- Spacer on a 12 mm driven axle, between a ball bearing and a track sprocket; it turns with them.
- Bearing 6901 (12 x 24 x 6 mm). Only its inner ring may be touched, and that is 15.8 mm across at the face.
- The sprocket's hub, 16 to 17 mm across, begins 11 mm from the bearing's face. Its bore is chamfered to 12.6 mm there, and a slot 4.1 mm wide crosses its end face. In the slot lies a 4 mm drive pin, which is pressed through the axle after the spacer is on and comes level with that face.
- A screw in the axle's end clamps the whole row with up to 4 kN.
- A moving spring strut comes to about 17 mm from the axle's centre line.
- Water, snow and grit.
- Two to a vehicle, at 50 vehicles a year.

Length and bore follow from the neighbours: 11 mm, and 12.1 mm to slide over the axle. A longer sleeve would foul the drive pin, so the length is turned to +0/−0.05 mm. The outside diameter is the real choice.

At 15.5 mm it stays within the inner ring's 15.8 mm, so it can't rub on the seal or the outer ring. It also stays well clear of the strut. The wall is then 1.7 mm. Behind the 0.3 mm chamfers the end faces keep 59 mm². The hub's slot and chamfered bore leave 40 mm² of that in touch, so 4 kN presses it with 100 MPa, a little over a third of what 6061-T6 bears.

Steel isn't needed for that. The sleeve is turned from aluminium bar in one go, which keeps the bore square to the ends, and then anodised.

The model, in OpenSCAD:

```openscad
// Axle sleeve.

$fn = 96;

CARRIER_Y = [163, 183];
TRACK_Y = 221;
SPROCKET_INNER = 27;

eps = 0.01;

module sleeve(outside, bore, length, edge = 0.3) {
    difference() {
        rotate_extrude()
            polygon([
                [0, 0],
                [outside / 2 - edge, 0],
                [outside / 2, edge],
                [outside / 2, length - edge],
                [outside / 2 - edge, length],
                [0, length]
            ]);
        translate([0, 0, -eps])
            cylinder(d = bore, h = length + 2 * eps);
    }
}

sleeve(15.5, 12.1, TRACK_Y - SPROCKET_INNER - CARRIER_Y[1]);
```
